The last piece of a robot's wrist holds a force sensor, and behind it a small circuit board. Datum: the wrist's tooth plane and axis.

- Wrist: face teeth with 24 pitches and 30° flanks, Ø86 to Ø100; the mate has one wide tooth. A clamp grips a Ø100 rim, 3 mm high, and a Ø93 neck within 7.5 mm. A rubber band round the clamp seals with its lip on the housing's face at height 7.5, which must reach out to Ø120.
- Force sensor: Ø84, 16 high, seated at height 38; Ø16 pilot 3 long, six M5 on a 72 mm circle screwed from the wrist's side, one 5 mm dowel. Its lead leaves 38 mm off the axis.
- The tool flange on the sensor is Ø100, from height 54 to 70. Only a 100 × 110 × 5 lip seal may touch it.
- Board: Ø68, on three M3 posts on a 56 mm circle, 8 mm below the sensor's support.
- Tool socket: M10 × 0.75 with a hexagon 13 mm across its corners, in the side at height 18.
- Load up to 500 N and 50 N m. IP65. 1,000 a year.

All force must pass through the sensor, so the housing is a cup with one cross wall and never touches the tool flange. The bore is Ø106, which leaves 3 mm round the Ø100 flange; only the seal bridges it. The seal's drag is a small error that the sensor can't see past.

The cross wall is 5 mm thick. It carries the sensor on one side and the board's posts on the other, with holes for the M5 screws, the dowel and the lead. A Ø16 hole in the middle centres the sensor.

Nearly everything is round and coaxial, so I have it turned from 6061-T6 bar. At 1,000 a year that avoids a casting tool, and one material block holds teeth, wall and seal seat true to each other. The teeth and holes follow on the mill, and anodising protects it.

The side wall is 6 mm thick beside the board, enough for the fine M10 thread. A small spot face seats the socket's hexagon.

The part in FreeCAD (millimetres):

```python
"""Sensor housing."""

import FreeCAD as App
import Part
from FreeCAD import Vector
from math import cos, radians, sin, tan

CLEAR = {2: 2.4, 3: 3.4, 4: 4.5, 5: 5.5, 6: 6.6, 8: 9, 10: 11, 12: 13.5}
LEAD_IN, BREAK = 0.5, 0.3
SLIDE = 0.02
KEY_PIN = 5
TEETH = 24
FLANK = 30
NECK_RADIUS = 1.5
RIM, NECK, BORE, TIP, LIP, HALF = 50, 46.5, 43, 1, 3, 7.5
OUTPUT_SEAL_W = 5
POST_ANGLES = (60, 180, 300)
PIN_GRIP = 0.03
TOOL_R, TOOL_ROOM, TOOL_WEB_Z, TOOL_WEB_T, TOOL_END = 58, 53, 33, 5, 62
SENSOR_BOLT_R = 36
SENSOR_PILOT = 8
SENSOR_Z, SENSOR_PIN_ANGLE = TOOL_WEB_Z + TOOL_WEB_T, 120
TOOL_POST_R = 28
SENSOR_LEAD_R = 38
TOOL_SOCKET_ANGLE, TOOL_SOCKET_Z, TOOL_SOCKET_SEAT = 215, 18, 57.5  # M8 8-pin socket with an M10 x 0.75 thread

ORIGIN, AXIS_Z = Vector(0, 0, 0), Vector(0, 0, 1)


def polar(r, angle):
    return r * cos(radians(angle)), r * sin(radians(angle))


def circle_of(r, count):
    """Evenly spaced points, which straddle +x."""
    return [polar(r, 180 / count + 360 * k / count) for k in range(count)]


def drawn(outline):
    """The half section of a round piece from (r, z) or (r, z, corner). A corner over 0 is a chamfer, under 0 a radius."""
    corners = []
    for before, here, after in zip(outline[-1:] + outline[:-1], outline, outline[1:] + outline[:1]):
        p = Vector(here[0], 0, here[1])
        if len(here) == 2:
            corners.append([p])
            continue
        back = (Vector(before[0], 0, before[1]) - p).normalize()
        on = (Vector(after[0], 0, after[1]) - p).normalize()
        if here[2] > 0:
            corners.append([p + back * here[2], p + on * here[2]])
        else:
            radius, half_angle = -here[2], back.getAngle(on) / 2
            leg = radius / tan(half_angle)
            middle = p + (back + on).normalize() * (radius / sin(half_angle) - radius)
            corners.append([p + back * leg, middle, p + on * leg])

    edges = []
    for last, corner in zip(corners[-1:] + corners[:-1], corners):
        edges.append(Part.LineSegment(last[-1], corner[0]).toShape())
        if len(corner) == 2:
            edges.append(Part.LineSegment(*corner).toShape())
        elif len(corner) == 3:
            edges.append(Part.Arc(*corner).toShape())
    return Part.Face(Part.Wire(edges))


def web_holes(points, d):
    return [Part.makeCylinder(d / 2, TOOL_WEB_T, Vector(x, y, TOOL_WEB_Z)) for x, y in points]


def flank_z(r):
    return LIP + (RIM - r) * tan(radians(FLANK))


def lip_outline():
    """From the tooth tips over the rim and down the clamp flank to the end of the neck."""
    return [(BORE, -TIP), (RIM, -TIP), (RIM, LIP), (NECK, flank_z(NECK), -NECK_RADIUS), (NECK, HALF, -NECK_RADIUS)]


def root_depth(r):
    return r * sin(radians(90 / TEETH)) * tan(radians(FLANK))


def gap_angles():
    return [(k + 0.5) * 360 / TEETH for k in range(TEETH)]


def key_width():
    return 2 * RIM * sin(radians(180 / TEETH))


def tooth_gaps():
    """What is cut from the flange's face. The pocketed flange loses the tooth that would meet the wide one."""
    quarter, over = radians(90 / TEETH), TIP + BREAK
    sections = []
    for r in (BORE - 2, RIM + 1):
        wide = r * tan(quarter) + over / tan(radians(FLANK)) / cos(quarter)
        points = [Vector(r, -wide, -over), Vector(r, wide, -over), Vector(r, 0, root_depth(r))]
        sections.append(Part.makePolygon(points + points[:1]))
    gap = Part.makeLoft(sections, True, True)
    gaps = [gap.rotated(ORIGIN, AXIS_Z, angle) for angle in gap_angles()]
    length, width, height = RIM - BORE + 1.6, key_width(), 2 * over - 0.2
    corner = Vector((BORE + RIM) / 2 - length / 2, -width / 2, -height / 2)
    return gaps + [Part.makeBox(length, width, height, corner)]


SENSOR_PIN = polar(SENSOR_BOLT_R, SENSOR_PIN_ANGLE)


def sensor_housing_outline():
    seal_z = TOOL_END - OUTPUT_SEAL_W
    return [
        *lip_outline(),
        (TOOL_R + 2, HALF, BREAK),
        (TOOL_R + 2, HALF + 1.5),
        (TOOL_R, HALF + 3.5),
        (TOOL_R, TOOL_END, 1.5),
        (TOOL_ROOM + 2, TOOL_END, BREAK),
        (TOOL_ROOM + 2, seal_z),
        (TOOL_ROOM, seal_z),
        (TOOL_ROOM, SENSOR_Z, -1),
        (SENSOR_PILOT + SLIDE, SENSOR_Z, LEAD_IN),
        (SENSOR_PILOT + SLIDE, TOOL_WEB_Z),
        (TOOL_ROOM - 1, TOOL_WEB_Z),
        (TOOL_ROOM - 1, HALF + 4),
        (BORE, HALF + 4),
    ]


def tool_posts():
    return [polar(TOOL_POST_R, angle) for angle in POST_ANGLES]


housing = drawn(sensor_housing_outline()).revolve(ORIGIN, AXIS_Z, 360)
housing = housing.cut(tooth_gaps())

holes = web_holes([*circle_of(SENSOR_BOLT_R, 6), (SENSOR_LEAD_R, 0)], CLEAR[5])
holes += web_holes(tool_posts(), 3)
holes += web_holes([SENSOR_PIN], KEY_PIN - PIN_GRIP)

socket_seat = Vector(*polar(TOOL_SOCKET_SEAT, TOOL_SOCKET_ANGLE), TOOL_SOCKET_Z)
outward = Vector(*polar(1, TOOL_SOCKET_ANGLE), 0)
holes.append(Part.makeCylinder(10 / 2, 8, socket_seat, outward * -1))
holes.append(Part.makeCylinder(13.5 / 2, 5, socket_seat, outward))

result = housing.cut(holes)
Part.show(result)
```
